- Closes the back of an accordion's hollow fingerboard and carries the stops of its treble levers.
- Heights are from the top edge of the case's back wall, widths from the centre line. The wall is 6 mm thick, and the back continues its outer face.
- The fingerboard behind it is 273.6 mm wide at height 0, 250 mm at 36 and 236 mm at 74. Its sides curve between these, and its top, at 81.5, has corners of 9 mm radius.
- Wood for 3 x 20 mm countersunk screws: 125 mm out at height 10, and 111 mm out at height 64, on both sides.
- The hollow is up to 226 mm wide.
- Three felt strips, 194 x 8 x 4 mm, are glued inside at heights 39, 52.5 and 66. Levers strike them.
- Load: a 20 N finger blow on any lever.
- It must come off for repairs, and it shows.
- 2,000 a year.

The back is a cover that gets hit from inside, so I check bending first. Taken as a beam 80 mm wide over the 250 mm between the lower screws, 6 mm plywood sees 20 x 250/4 = 1,250 N mm in the middle, or about 2.6 MPa. That is low, and 6 mm also matches the wall below, so the two outer faces run flush.

It is routed to the fingerboard's own outline, with the same curves, and starts square on the wall's top edge. Everything else stays flat: the felts are glued straight to the inner face and need no pockets.

Four screws hold it, because glue would shut the levers in. The 20 N blow tries to push the panel off, which is little even if one screw takes it all. Their 3.2 mm holes are countersunk from outside so that no head stands proud. Pearl lacquer finishes it.

The model, in CadQuery:

```python
"""Fingerboard back. It lies on its inner face, with y from the face of the treble board, 32 mm below the top edge of the case's back wall."""

import cadquery as cq

LENGTH = 310
PLY, CHEEK, PLAY = 6, 18, 0.2  # walls and boards, cheeks, play of wooden joints
FOOT_H = 12
BASS_H = 69
TREBLE_H = 76
TREBLE_BOARD = 44
INNER_L = LENGTH - 2 * CHEEK
FOLDS = 18
FOLD_PITCH = 3.5
CREST_R = 1.5
CAP_T = 0.4
SKIVE = 0.25
CAP_R = CREST_R - SKIVE + CAP_T
BAND = 5
SEAM = 1
BASS_RIM = FOOT_H + BASS_H
BELLOWS_Z = BASS_RIM + SEAM + BAND
BELLOWS_H = (FOLDS - 1) * FOLD_PITCH + 2 * CAP_R
TREBLE_RIM = BELLOWS_Z + BELLOWS_H + BAND + SEAM
TREBLE_FACE = TREBLE_RIM + TREBLE_BOARD
TOP = TREBLE_RIM + TREBLE_H
FINGER_SIDE = [(INNER_L / 2 - PLAY, 0, 0), (INNER_L / 2 - PLAY, 51, 25), (124, 68, 30), (117, 113.5, 9)]  # x, height, radius
BACK_SCREWS = [(s * x, h) for s in (-1, 1) for x, h in ((125, 42), (111, 96))]
CLEAR = 3.2


def mirrored_outline(side):
    return [(x, y) for x, y, _ in side] + [(-x, y) for x, y, _ in side[::-1]]


BACK_FROM = TOP - TREBLE_FACE

part = (
    cq.Workplane("XY")
    .polyline(mirrored_outline([(FINGER_SIDE[0][0], BACK_FROM, 0)] + FINGER_SIDE[1:]))
    .close()
    .extrude(PLY)
)
for x, y, r in FINGER_SIDE[1:]:
    for s in (-1, 1):
        corner = cq.selectors.NearestToPointSelector((s * x, y, PLY / 2))
        part = part.edges("|Z").edges(corner).fillet(r)

result = (
    part.faces(">Z")
    .workplane(origin=(0, 0, PLY))
    .pushPoints(BACK_SCREWS)
    .cskHole(CLEAR, 6, 90)
)
```
